Under a robot's turntable a 6 mm cable lies in a U-shaped loop that rolls as the table turns 150° each way. Please design what guides it. The datum is the turning axis and the top of the fixed deck.

- The deck is 180 mm across, with a rim 6 mm high. Three M3 threads enter the rim radially, 3 mm down, at 20, 140 and 260°.
- The turntable's underside is 10 mm up, and its radius is 115 mm. One side is cut off straight, 82 mm from the axis, and the robot's upper arm swings past there.
- A clip under the turntable holds the cable's outer run and turns with it. It spans 88 to 108.3 mm radius and hangs down to 1.6 mm above the deck.
- The cable's centre runs at 64 mm radius inside and 104 mm outside.
- Stop pins and their pad sweep out to 56 mm radius.
- The cable comes up through a 36 × 10 mm slot, centred 68 mm out at 90° and lying tangentially. A clip at 118° holds it, from 60 to 80 mm radius and 10 mm wide.
- Beyond 108 mm radius nothing may stand above 6 mm, because the robot's upper arm comes down there.

The only load is the cable's. Five a year.

The cable needs a floor beyond the deck's edge and a wall on each side. That is a thin ring with lugs and an opening, which would waste most of a milled plate. Sintered PA12 gives it without tooling, and the cable slides well on nylon.

The inner wall's face is at 61 mm radius, where the cable's inner run touches it. Its back, at 59.5 mm, clears the stop pad by 3.5 mm. The outer wall's face is at 109 mm, 2 mm outside the cable. Both walls are 1.5 mm thick and the floor 0.8 mm. The inner wall is 9 mm high and leaves 1 mm under the turntable. The outer one stops at 5.5 mm, below the upper arm.

The turntable's clip passes 0.8 mm over the floor and 0.7 mm inside the outer wall. Sintering can put the wall 0.3 mm out at this radius, and the lugs' play adds 0.2 mm, which still leaves 0.2 mm beside the clip. With the face at 108.6 mm and a 1.2 mm floor, the clip would have only 0.3 mm beside it and 0.4 mm under it, and could scrape.

From 70 to 132° the inner wall and the floor out to 84 mm are cut away for slot and clip. The rest of the floor keeps the ring whole. Three lugs hang 8 mm down outside the deck with 0.2 mm of play and take the rim's screws.

CAD program (build123d, mm):

```python
"""Cable tray. Floor and both walls for the turntable's rolling cable loop, which they keep from the stop pins and the deck's edge; the deck's top is z = 0."""

import math
from functools import cache
from build123d import *

CLEAR = {3: 3.4, 4: 4.5, 5: 5.5, 6: 6.6}
PLATE_T = 8
PEDESTAL_D = 180
DECK_STEP = 2
BASE_STOP_R = 50
TRAY_RIM_H = 5.5
TRAY_IN, TRAY_OUT, TRAY_WALL, TRAY_FLOOR, TRAY_H, TRAY_PLAY = 61, 109, 1.5, 0.8, 9, 0.2  # the loop rolls between these two radii; the turntable's clip passes 0.7 inside the outer wall and 0.8 over the floor
TRAY_GAP, TRAY_GAP_R, TRAY_ANGLES, TRAY_LUG = (70, 62), 84, (20, 140, 260), 14  # start and sweep of the opening for slot and clip; lugs on the deck's rim, and their sweep


def bevelled(corners):
    """A chain of turned corners (diameter, z, chamfer) as points (diameter, z)."""
    points = []
    for k, (d, z, *size) in enumerate(corners):
        for other in ((corners[k - 1], corners[(k + 1) % len(corners)]) if size else ()):
            run = math.hypot((other[0] - d) / 2, other[1] - z)
            points.append((d + (other[0] - d) * size[0] / run, z + (other[1] - z) * size[0] / run))
        if not size:
            points.append((d, z))
    return points


def half_section(corners):
    with BuildSketch(Plane.XZ) as section:
        with BuildLine():
            Polyline(*[(d / 2, z) for d, z in bevelled(corners)], close=True)
        make_face()
    return section.sketch


def ring_section(bore, outside, low, high, edge=0):
    size = (edge,) if edge else ()
    return half_section([(bore, low), (outside, low, *size), (outside, high, *size), (bore, high)])


def radial(radius, angles, z):
    """Places for holes that go in toward the axis."""
    return [Rot(0, 0, angle) * Pos(radius, 0, z) * Rot(0, 90, 0) for angle in angles]


@cache
def bit(d, depth, sink=0):
    """A hole from z = 0 downward, with a countersink if it has one."""
    mouth = [(sink, 0), (d, (d - sink) / 2)] if sink else [(d, 0)]
    return Solid.revolve(Face(Wire.make_polygon([(w / 2, 0, z) for w, z in [(0, 0), *mouth, (d, -depth), (0, -depth)]])), 360, Axis.Z)


def sector(inner, outer, start, sweep):
    with BuildSketch() as field:
        with BuildLine():
            near, far = (CenterArc((0, 0), r, start, sweep) for r in (inner, outer))
            Line(near @ 0, far @ 0)
            Line(near @ 1, far @ 1)
        make_face()
    return field.sketch


TRAY_SCREW_Z = (DECK_STEP - PLATE_T) / 2
TRAY_SKIRT = PEDESTAL_D / 2 + TRAY_PLAY + TRAY_WALL

with BuildPart() as tray:
    revolve(ring_section(2 * (TRAY_IN - TRAY_WALL), 2 * (TRAY_OUT + TRAY_WALL), 0, TRAY_H), Axis.Z)
    revolve(ring_section(2 * TRAY_IN, 2 * TRAY_OUT, TRAY_FLOOR, TRAY_H), Axis.Z, mode=Mode.SUBTRACT)
    revolve(ring_section(2 * TRAY_OUT, 2 * (TRAY_OUT + TRAY_WALL), TRAY_RIM_H, TRAY_H), Axis.Z, mode=Mode.SUBTRACT)
    for angle in TRAY_ANGLES:
        extrude(sector(TRAY_SKIRT - TRAY_WALL, TRAY_SKIRT, angle - TRAY_LUG / 2, TRAY_LUG), PLATE_T, dir=(0, 0, -1))
    extrude(sector(BASE_STOP_R, TRAY_GAP_R, *TRAY_GAP), TRAY_H, dir=(0, 0, 1), mode=Mode.SUBTRACT)
    with Locations(*radial(TRAY_SKIRT, TRAY_ANGLES, TRAY_SCREW_Z)):
        add(bit(CLEAR[3], 2 * TRAY_WALL), mode=Mode.SUBTRACT)

result = tray.part
```
